- Solid insulation that encloses a transformer's wound bobbin and keeps its windings from the earthed core.
- Datum: centre of the core's limb, x up, y across, z along the limb.
- Bobbin: cheeks 45.1 mm wide, from x = -20.1 to 23, with 5 mm corners, 32.8 mm over the end cheeks. Its tube, 37 mm long, stays open for the limb.
- Windings end 1 mm inside the cheeks' side edges.
- Eight pins rise to x = 32.5 and need at least 5 mm free for soldering. Wires wrapped round their feet reach x = 24.4 and must be covered.
- Core window: 50 mm across both sides (y), 37.5 mm long (z).
- Highest voltage: 126.5 V × 4,600 / 900 turns × 1.41 = 0.91 kV crest.
- Two thermal fuses on the windings are enclosed too; they may never pass 100 °C in manufacture.
- 2,000 a year, for use at 5 to 40 °C.

Air left between fine turns would weaken the insulation, so the filling must be liquid enough to soak in. Epoxy poured under vacuum does this, and it cures at 60 °C, well below the thermal fuses' limit. Hot pressure moulding could open them.

The block is 49.1 mm wide and 37 mm long. That leaves 0.45 mm to the core at each side and 0.25 mm at each end. Resin is 2 mm thick beside and below the cheeks, 2.1 mm over the end cheeks and about 3 mm over the windings at the sides. Even 0.91 kV across 2 mm is only 0.46 kV/mm, far below what sound epoxy bears.

The top lies at x = 26.5, which covers the wrapped wires by 2.1 mm and leaves 6 mm of each pin free. The lower corners have a 7 mm radius, so the wall stays 2 mm round the cheeks' 5 mm corners. The sides taper 0.6° up and down from the limb's axis, to release from a two-part mould.

The model, in CadQuery:

```python
"""Coil casting. Solid insulation round all windings and cheeks; only the tube's ends and the pins come through."""

import cadquery as cq
from math import copysign, dist, radians, tan

DRAFT, LOW_DRAFT = 1, 0.6
TIGHT = 0.08
LIMB, STACK = 25, 20
BORE, TUBE_T, BOBBIN_R = (STACK + 0.4, LIMB + 0.3), 1.4, 1.4
TUBE_H, TUBE_W = (size + 2 * TUBE_T for size in BORE)
HIGH, LOW, PRIMARY = (4.1, 7.5), (3, 4), (4.2, 7.5)  # width and build of a winding
CHAMBERS = [HIGH, HIGH, LOW, PRIMARY, PRIMARY]  # the high winding's earthy end lies next to the low one
RAIL_T, CHEEK_T, CHEEK_OUT, CHEEK_TOP, CHEEK_R = 2.6, 1.4, 8.5, 23, 5
CHEEK_WALLS = [RAIL_T, CHEEK_T, RAIL_T, RAIL_T, RAIL_T, CHEEK_T]
SLOTTED, LEAD_SLOT, LEAD_Y = (1, 2, 4), 2, 8  # the inner ends rise in slots; the end cheeks and the mains barrier are whole
WIDTHS = [width for width, build in CHAMBERS]
CHEEKS = [sum(CHEEK_WALLS[:k] + WIDTHS[:k]) + (wall - sum(CHEEK_WALLS + WIDTHS)) / 2 for k, wall in enumerate(CHEEK_WALLS)]
WINDINGS = [z + (wall + width) / 2 for z, wall, width in zip(CHEEKS, CHEEK_WALLS, WIDTHS)]
BOBBIN_L, RESIN_T, RESIN_TOP = 37, 2, 26.5
PIN_D, PIN_L, PIN_SEAT = 1, 13, 3.5
COIL_PINS = {  # winding, cheek, y
    "high": (0, 0, -12), "return": (1, 2, -12), "low 1": (2, 2, 12), "low 2": (2, 2, 4),
    "a1": (3, 4, -12), "a2": (3, 4, -4), "b1": (4, 4, 12), "b2": (4, 4, 4)}
CUT_OUT, CUT_OUT_PINS = (2, 5.2, 4.1), ("a2", "b2")  # a thermal fuse lies on each primary, in series with it
INNER_ENDS, WRAP_X, LEAD_ROOM = ("return", "low 1", "a1", "b1"), CHEEK_TOP + 1, 0.7  # the windings' ends are wrapped round the pins' feet
PIN_AT = [(y, CHEEKS[cheek]) for winding, cheek, y in COIL_PINS.values()]
CUT_OUT_AT = [(TUBE_H / 2 + PRIMARY[1] + CUT_OUT[0] / 2, y, WINDINGS[winding]) for winding, cheek, y in map(COIL_PINS.get, CUT_OUT_PINS)]


def drafted(x0, x1, width, plane="XY", z=0):
    """An outline that narrows both ways from the mould's parting at x = 0."""
    side = [(x, width / 2 - abs(x) * tan(radians(LOW_DRAFT))) for x in (x1, 0, x0)]
    return cq.Workplane(plane, origin=(0, 0, z)).polyline(side + [(x, -y) for x, y in side[::-1]]).close()


def make_bobbin():
    bottom, wide = -TUBE_H / 2 - CHEEK_OUT, TUBE_W + 2 * CHEEK_OUT
    bobbin = cq.Workplane()
    for z, wall in zip(CHEEKS, CHEEK_WALLS):
        bobbin = bobbin.union(drafted(bottom, CHEEK_TOP, wall, "XZ", z).extrude(wide, both=True))
    outline = (
        drafted(bottom, CHEEK_TOP, wide)
        .extrude(BOBBIN_L / 2, both=True)
        .edges("|Z").edges("<X or >X").fillet(CHEEK_R)
    )
    bobbin = bobbin.intersect(outline)

    x0, x1 = TUBE_H / 2, TUBE_H / 2 + CHEEK_TOP
    y0, y1 = LEAD_SLOT / 2, LEAD_SLOT / 2 + CHEEK_TOP * tan(radians(DRAFT))
    slot = (
        cq.Workplane()
        .polyline([(x0, -y0), (x1, -y1), (x1, y1), (x0, y0)]).close()
        .extrude(RAIL_T / 2, both=True)
    )
    for k in SLOTTED:
        for y in (-LEAD_Y, LEAD_Y):
            bobbin = bobbin.cut(slot.translate((0, y, CHEEKS[k])))

    tube = (
        drafted(-TUBE_H / 2, TUBE_H / 2, TUBE_W)
        .extrude(BOBBIN_L / 2, both=True)
        .edges("|Z").edges("<X or >X").fillet(BOBBIN_R)
    )
    return bobbin.union(tube)


def bent_wire(*corners):
    radius = 0.6 * min(map(dist, corners, corners[1:]))
    path = cq.Wire.makePolygon([cq.Vector(corner) for corner in corners]).fillet(radius)
    start = cq.Plane(origin=corners[0], xDir=(0, 0, 1), normal=(1, 0, 0))
    return cq.Workplane(start).circle(LEAD_ROOM / 2).sweep(path)


def lead_outs():
    """Each wire in the resin: it rises from a winding or thermal fuse, an inner end in its slot, and runs across."""
    def inner(winding, cheek, y):
        return TUBE_H / 2 + 1, y, CHEEKS[cheek] + copysign(CHEEK_WALLS[cheek] / 2 - 0.3, WINDINGS[winding] - CHEEKS[cheek])

    def outer(winding, y, rise=0):
        return TUBE_H / 2 + CHAMBERS[winding][1] + rise, y, WINDINGS[winding]

    ends = {"link": (inner(0, 1, LEAD_Y), (TUBE_H / 2 + HIGH[1] - 1, LEAD_Y, CHEEKS[1] + CHEEK_T / 2))}
    for name, (winding, cheek, y) in COIL_PINS.items():
        start = inner(winding, cheek, copysign(LEAD_Y, y)) if name in INNER_ENDS else outer(winding, y, CUT_OUT[0] if name in CUT_OUT_PINS else 0)
        pin = cq.Vector(WRAP_X, y, CHEEKS[cheek])
        ends[name] = start, (pin + (cq.Vector(WRAP_X, *start[1:]) - pin).normalized() * (PIN_D / 2)).toTuple()
        if name in CUT_OUT_PINS:
            ends[f"{name} fuse"] = outer(winding, -y / 2), outer(winding, y - copysign(CUT_OUT[1] / 2, y), 0.7 * CUT_OUT[0])
    return [bent_wire(start, (end[0], *start[1:]), end) for start, end in ends.values()]


def wound_bobbin():
    """The bobbin on its mandrel, with its chambers wound from cheek to cheek, its pins, its thermal fuses and the wires between them."""
    coil = make_bobbin()
    for start, end, (width, build) in zip(CHEEKS, CHEEKS[1:], CHAMBERS):
        winding = (
            cq.Workplane(origin=(0, 0, start))
            .rect(TUBE_H + 2 * build, TUBE_W + 2 * build)
            .extrude(end - start)
            .edges("|Z").fillet(BOBBIN_R + build)
        )
        coil = coil.union(winding)
    pins = (
        cq.Workplane("YZ", origin=(CHEEK_TOP - PIN_SEAT, 0, 0))
        .pushPoints(PIN_AT)
        .circle((PIN_D + TIGHT) / 2)
        .extrude(PIN_L)
    )
    coil = coil.union(pins)
    for place in CUT_OUT_AT:
        coil = coil.union(cq.Workplane(origin=place).box(*CUT_OUT[:2], PRIMARY[0] + CHEEK_T))
    for wire in lead_outs():
        coil = coil.union(wire)
    return coil


bottom, wide = -TUBE_H / 2 - CHEEK_OUT - RESIN_T, TUBE_W + 2 * (CHEEK_OUT + RESIN_T)
casting = (
    drafted(bottom, RESIN_TOP, wide)
    .extrude(BOBBIN_L, both=True)
    .edges("|Z").edges("<X or >X").fillet(CHEEK_R + RESIN_T)
    .intersect(drafted(bottom, RESIN_TOP, BOBBIN_L, "XZ").extrude(wide, both=True))
    .cut(wound_bobbin())
)

result = casting
```
